Inside a robot's large servo motor, this disc carries the rear shaft bearing, and the holding brake is mounted on it. It sits in a 116 mm bore of an aluminium frame that can reach 100 °C, with 17 mm of length available. Measured from the brake's side, a 6004 bearing (20 × 42 × 12 mm) lies at 5 to 17 mm and must be free to slide, pushed by a wave washer 2 mm high. The brake takes three M5 screws on a 90 mm circle, and its lined disc, 79 mm across, needs a face to brake against with 16 N m. Two brake leads and an earth core have to pass at the edge. With two such motors per robot, 800 are needed a year.

The brake lining needs a hard-wearing face, which aluminium would not give. I turn the disc from C45 and use its plain face as the friction surface, so no separate plate is needed.

It is 116.09 mm across and 17 mm thick, shrunk into the frame. The hot frame grows away from it: 0.09 mm is lost after about 70 °C of heating. Two radial holes for 3 mm pins therefore secure it; at 16 N m each pin carries 16 / (2 × 0.058) = 138 N.

The bearing's seat is 42.01 mm wide and 14 mm deep, so the outer ring slides with the wave washer beneath it. A 3 mm lip with a 34 mm opening supports the washer and lets the shaft through.

The three M5 threads run right through the disc, outside the rubbing area. A 10 mm notch at the edge passes the wires clear of the lining.

The part in OpenSCAD (millimetres):

```openscad
/* Large motor shield. z = 0 is the motor's mounting face, and the shaft's driving end points to +z:
the brake's side of the disc lies at z = -134.5, and the side that the bearing goes in from at z = -117.5. */

$fn = 96;
eps = 0.01;

LEAD_IN = 0.5;
SLIDING = 0.01;
bearing = [20, 42, 12];  // 6004: bore, outside, width
spring_high = 2;  // a wave washer, as it is fitted

side = 130;
length = 182;
stator = 115;
shield = 17;
shrink = 0.09;
brake = [102, 45];
brake_pcd = 90;
brake_screw = 5;
BRAKE_ROOM = 2.5;
SHIELD_PIN = [3, 12];  // two hold the shield when its frame is hot

// Heights along the motor's axis.
brake_z = -length + brake[1] + BRAKE_ROOM;
shield_z = brake_z + shield;
floor_z = shield_z - bearing[2] - spring_high;

module shield_blank() {
    r = (stator + 1 + shrink) / 2;
    seat = (bearing[1] + SLIDING) / 2;
    bore = (bearing[1] - 8) / 2;
    rotate_extrude($fn = 360)
        polygon([
            [bore + LEAD_IN, brake_z],
            [r - LEAD_IN, brake_z],
            [r, brake_z + LEAD_IN],
            [r, shield_z - LEAD_IN],
            [r - LEAD_IN, shield_z],
            [seat + LEAD_IN, shield_z],
            [seat, shield_z - LEAD_IN],
            [seat, floor_z],
            [bore + LEAD_IN, floor_z],
            [bore, floor_z - LEAD_IN],
            [bore, brake_z + LEAD_IN]
        ]);
}

module through_hole(d) {
    translate([0, 0, brake_z - eps])
        cylinder(d = d, h = shield + 2 * eps);
}

module brake_screws() {
    for (angle = [60, 180, 300])
        rotate([0, 0, angle])
            translate([brake_pcd / 2, 0, 0])
                through_hole(brake_screw);
}

module lead_notch() {
    translate([stator / 2, 0, 0])
        through_hole(2 * brake_screw);
}

// Through two flats of the frame, into the shield.
module shield_pins() {
    d = SHIELD_PIN[0];
    depth = SHIELD_PIN[1] + 1;
    for (way = [1, -1])
        translate([0, way * side / 2, brake_z + shield / 2])
            rotate([way * 90, 0, 0])
                rotate_extrude()
                    polygon([[0, 0], [d / 2, 0], [d / 2, depth], [0, depth + 0.18 * d]]);
}

difference() {
    shield_blank();
    brake_screws();
    lead_notch();
    shield_pins();
}
```
